- Fixed member of a router's tool magazine: it holds two guide rails and the anchor of an air cylinder's rod.
- Datum: middle of the gantry pad; x along the travel, y up, z outwards. The pad is 400 x 150 mm.
- Gantry: M8 threads at x ±60, y ±28.5, used with ISO 7089 washers at 18 N m. At least 25 mm of adjustment along x.
- Rails: 23 wide, 320 long, at y ±50, bases at z 13. Six M6 screws each at 60 pitch, reaching 12 mm past the base.
- Rod anchor: foot at z 16, two M6 screws at x -98 and -81, y 0, reaching 10.5 mm past it.
- Two M6 carriage screws at x -26.5, y ±19 are driven from the pad side before mounting.
- A cylinder passes between the rails at z 19 and above.
- Loads: 483 N along x, 27 mm above the anchor's seat; 35 N m tilting the rails outwards.
- Wood dust, indoors. 500 a year.

The section is constant along the travel, so I extrude it in 6063-T6, 130 x 16 mm, and cut it to 330. A relief 36 wide and 4 deep comes with the section, and the beam bears on the pad along two outer strips. It still leaves 12 mm of metal for the anchor's threads.

One milling set-up cuts everything that must agree: two rail seats 23.1 wide and 3 deep, the threads and the slots. The four slots are 8.5 wide with 32 mm between end centres, which is the adjustment. Their seats are 10 deep, so an 8 mm head on a 1.6 mm washer stays under the passing cylinder. At 18 N m the M8 pulls about 11.25 kN, and the washer rests on 71.8 mm² of ledge: 157 MPa, which leaves little for a heavier hand.

Two 15 mm holes pass the carriage screws, whose heads are 10 mm across. The ends and long edges have 0.5 mm chamfers.

CAD program (FreeCAD, mm):

```python
"""Beam. Lies on its machine face; y is up in the product."""

import FreeCAD as App
import Part
from FreeCAD import Vector

EDGE = 0.5  # chamfer of the ends and long edges
EXTENDED = 70  # how far the rod is out
DISC_T = 15
HUB_H = 49
HUB_GAP = 1
CAP_H = 14
HOUSING_H = 73
FOOT_T = 13
NOSE_H = CAP_H + HOUSING_H
CAP_Z = DISC_T + HUB_H + HUB_GAP
BODY_Z = CAP_Z + NOSE_H
SHELF_RIGHT = 125
SHELF_TOP = BODY_Z - FOOT_T
GUSSET_X = 83.5
GUSSET_SCREWS_Z = (56, 94)
RAIL_PITCH = 60
RAIL_SCREWS = 6
RAIL_GAUGE = 100
BEAM_X, BEAM_Z, BEAM_L, BEAM_H, BEAM_T = 110, 214, 330, 130, 16
SEAT_W, SEAT_DEPTH = 23.1, 3
BEAM_RELIEF_W, BEAM_RELIEF_H = 36, 4  # the beam bears on two strips
SLOT_PITCH_X, SLOT_PITCH_Z, SLOT_TRAVEL = 120, 57, 32  # M8 to the router
SLOT_W, SLOT_SEAT_W, SLOT_SINK = 8.5, 17, 10  # sinks an ISO 4762 head on an ISO 7089 washer; at 18 N m the ledges bear 157 MPa
ACCESS_D = 15  # passes the gusset's screws and their driver
ROD_OUT = 47
MOUNT_T = 10
CYLINDER_X = SHELF_RIGHT + MOUNT_T
JOINT_L = 30
JOINT_GRIP = 10
ANCHOR_X = CYLINDER_X - ROD_OUT - EXTENDED + JOINT_GRIP - JOINT_L
ANCHOR_SCREWS_X = (14, 31)


def corners(dx, dy):
    return [(i * dx / 2, j * dy / 2) for i, j in ((-1, -1), (1, -1), (1, 1), (-1, 1))]


RAIL_LINES = (RAIL_GAUGE / 2, -RAIL_GAUGE / 2)
RAIL_HOLES_X = [RAIL_PITCH * (k - (RAIL_SCREWS - 1) / 2) for k in range(RAIL_SCREWS)]
BEAM_RAIL_HOLES = [(x, y) for y in RAIL_LINES for x in RAIL_HOLES_X]
BEAM_ANCHOR_HOLES = [(ANCHOR_X + x - BEAM_X, 0) for x in ANCHOR_SCREWS_X]
BEAM_SLOTS = corners(SLOT_PITCH_X, SLOT_PITCH_Z)
BEAM_RELIEF = [(BEAM_RELIEF_W / 2, BEAM_RELIEF_H), (BEAM_RELIEF_W / 2, EDGE), (BEAM_RELIEF_W / 2 + EDGE, 0)]  # half of its section
BEAM_ACCESS_HOLES = [(GUSSET_X - BEAM_X, SHELF_TOP + z - BEAM_Z) for z in GUSSET_SCREWS_Z]


def slot(x, y, width, depth):
    """A slot along x, sunk from the top of the beam."""
    t, r, z = SLOT_TRAVEL / 2, width / 2, BEAM_T
    a, b = Vector(x - t, y - r, z), Vector(x + t, y - r, z)
    c, d = Vector(x + t, y + r, z), Vector(x - t, y + r, z)
    wire = Part.Wire([
        Part.LineSegment(a, b).toShape(),
        Part.Arc(b, Vector(x + t + r, y, z), c).toShape(),
        Part.LineSegment(c, d).toShape(),
        Part.Arc(d, Vector(x - t - r, y, z), a).toShape(),
    ])
    return Part.Face(wire).extrude(Vector(0, 0, -depth))


def drills(points, d):
    return [Part.makeCylinder(d / 2, BEAM_T, Vector(x, y, 0)) for x, y in points]


# Section of the beam: the half at +y, from the relief round to the rail seat
half = BEAM_RELIEF + [
    (BEAM_H / 2 - EDGE, 0),
    (BEAM_H / 2, EDGE),
    (BEAM_H / 2, BEAM_T - EDGE),
    (BEAM_H / 2 - EDGE, BEAM_T),
    (RAIL_GAUGE / 2 + SEAT_W / 2, BEAM_T),
    (RAIL_GAUGE / 2 + SEAT_W / 2, BEAM_T - SEAT_DEPTH),
    (RAIL_GAUGE / 2 - SEAT_W / 2, BEAM_T - SEAT_DEPTH),
    (RAIL_GAUGE / 2 - SEAT_W / 2, BEAM_T),
]
section = [Vector(-BEAM_L / 2, y, z) for y, z in half + [(-y, z) for y, z in half[::-1]]]
beam = Part.Face(Part.makePolygon(section + section[:1])).extrude(Vector(BEAM_L, 0, 0))

end_edges = [e for e in beam.Edges if abs(abs(e.CenterOfMass.x) - BEAM_L / 2) < 1e-4]
beam = beam.makeChamfer(EDGE, end_edges)

for width, depth in ((SLOT_W, BEAM_T), (SLOT_SEAT_W, SLOT_SINK)):
    beam = beam.cut([slot(x, y, width, depth) for x, y in BEAM_SLOTS])
beam = beam.cut(drills(BEAM_RAIL_HOLES + BEAM_ANCHOR_HOLES, 6))
beam = beam.cut(drills(BEAM_ACCESS_HOLES, ACCESS_D))

result = beam.removeSplitter()
Part.show(result)
```
